- Links a drone rotor's two blades so that they rock together, and carries the magnet that rocks them.
- Datum: the spin axis crosses the pitch axis (x); z up.
- Hub inside it: 14.6 long, 8 wide, from z = 4 down to −10.6. Between x = ±5.3 it is open at the top and both sides, down to z = −9.2; the magnet hangs in there. Flanged bearings stand 0.6 proud at each end.
- A 2 mm shaft, 21 long, turns in them. Bushes 3 × 2.5 centre it, starting at x = ±7.9.
- Magnet: 10 mm disc, 4 thick, top at z = −3.5. Its poles are on flats 9 apart, which must face ±y.
- Blade roots: 2.45 thick, from x = ±11.15 outward. Lips 7.05 apart embrace this part from 12.2 to 18.5. M2 screws at (15, 1.1) and (−15, −1.1).
- Rocks 10° each way once a turn, and must stop by itself soon after.
- Each blade pulls 160 N at 7,000 rpm; steering adds 0.5 N m.
- Must be non-magnetic. 400 a year.

The blades' pulls should cancel inside one piece, so I make a closed frame round the hub, milled from 7075 aluminium. It is strong, light and non-magnetic.

Two side rails, each about 1 mm thick and 4.6 mm high, carry the pull: 160 N over 9 mm² is 18 MPa of direct tension. The window between them is 9.45 mm wide. At 12° the rails' lower edges meet the 8 mm hub (4.725 cos 12° − 3 sin 12° = 4.0), which makes the stop.

Each end has a fork, 7 mm wide with a 2.5 mm gap, that takes a blade root. One reamed bore through both end walls holds the bushes in line, and its shallow grooves in the forks lead them in.

A bridge 6 mm wide crosses underneath. Its two claws reach 1 mm down the magnet's flats and set the poles square to the blades. The top is rounded to save weight.

CAD program (build123d, mm):

```python
"""Yoke. A frame round the hub's eyes, with a fork for each blade and a bridge that carries the magnet."""

from build123d import *

GLUE_GAP = 0.1  # on the diameter of bonded seats
HUB_L = 14.6
FLANGE_T = 0.6
BOLT_HOLE = 2.1
BUSH_D, BUSH_L = 3, 2.5  # the bushes centre the shaft in the yoke and bear on the inner rings
BUSH_SEAT = BUSH_D + 0.02
MAGNET_D, MAGNET_T, MAGNET_TOP, MAGNET_SEAT = 10, 4, -3.5, 1
MAGNET_FLATS = 9  # the poles lie on the flats, which the yoke's claws hold square to the blades; either way round serves
YOKE_L, YOKE_W, YOKE_CROWN, YOKE_ARC = HUB_L + 2 * (FLANGE_T + BUSH_L) + 0.1, 11.4, 4, 7
YOKE_WINDOW_L, YOKE_CORNER = HUB_L + 2 * FLANGE_T + 0.5, 1.1
YOKE_WINDOW_W = 9.45  # its rails meet the hub at 12 degrees, before the magnet touches anything
BRIDGE_L, BRIDGE_TOP = 6, -2
GRIP_END, GRIP_W, GRIP_H, GRIP_ROUND, FORK_GAP = 18.5, 7, 6, 1.5, 2.5
BOLT_X, BOLT_Y = 15, 1.1  # the screw lies in the line of the swept blade's pull
SIDES = (1, -1)


def block(x, y, z, mode=Mode.ADD):
    """A box between the limits x, y and z, in the part that is being built."""
    with Locations(tuple(sum(v) / 2 for v in (x, y, z))):
        Box(*(abs(v[1] - v[0]) for v in (x, y, z)), mode=mode)


def yoke_outline():
    with BuildSketch(mode=Mode.PRIVATE) as outline:
        Rectangle(YOKE_L, YOKE_W)
        Rectangle(2 * GRIP_END, GRIP_W)
        fillet([v for v in outline.vertices() if abs(v.X) < GRIP_END and abs(v.Y) < YOKE_W / 2], 1.1)
        fillet([v for v in outline.vertices() if abs(v.X) > GRIP_END - 0.1], GRIP_ROUND)
    return outline.sketch


def magnet_outline(gap=0):
    with BuildSketch(mode=Mode.PRIVATE) as outline:
        Circle((MAGNET_D + gap) / 2)
        Rectangle(2 * MAGNET_D, MAGNET_FLATS + gap, mode=Mode.INTERSECT)
    return outline.sketch


bottom = -GRIP_H / 2
with BuildPart() as yoke:
    with BuildSketch(Plane.XY.offset(bottom)):
        add(yoke_outline())
    extrude(amount=YOKE_ARC)
    with Locations((0, 0, YOKE_CROWN - YOKE_ARC)):
        Cylinder(YOKE_ARC, 3 * GRIP_END, rotation=(0, 90, 0), mode=Mode.INTERSECT)
    for s in SIDES:
        block((s * YOKE_L / 2, s * GRIP_END), (-YOKE_W, YOKE_W), (GRIP_H / 2, YOKE_CROWN), Mode.SUBTRACT)
        block((s * YOKE_L / 2, s * GRIP_END), (-YOKE_W, YOKE_W), (-FORK_GAP / 2, FORK_GAP / 2), Mode.SUBTRACT)
    block((-BRIDGE_L / 2, BRIDGE_L / 2), (-YOKE_W / 2, YOKE_W / 2), (MAGNET_TOP - MAGNET_SEAT, bottom))
    with BuildSketch(Plane.XY.offset(BRIDGE_TOP)):
        RectangleRounded(YOKE_WINDOW_L, YOKE_WINDOW_W, YOKE_CORNER)
    extrude(amount=YOKE_ARC, mode=Mode.SUBTRACT)
    with BuildSketch(Plane.XY.offset(bottom)):
        with Locations(*[(s * (YOKE_WINDOW_L + BRIDGE_L) / 4, 0) for s in SIDES]):
            RectangleRounded((YOKE_WINDOW_L - BRIDGE_L) / 2, YOKE_WINDOW_W, YOKE_CORNER)
    extrude(amount=BRIDGE_TOP - bottom, mode=Mode.SUBTRACT)
    with BuildSketch(Plane.XY.offset(MAGNET_TOP)):
        add(magnet_outline(GLUE_GAP))
    extrude(amount=-MAGNET_T, mode=Mode.SUBTRACT)
    with Locations(*[(s * BOLT_X, s * BOLT_Y) for s in SIDES]):
        Hole(BOLT_HOLE / 2)
    Cylinder(BUSH_SEAT / 2, 2 * GRIP_END, rotation=(0, 90, 0), mode=Mode.SUBTRACT)  # reamed, with room for retaining compound; its grooves in the forks lead the bushes in

result = yoke.part
```
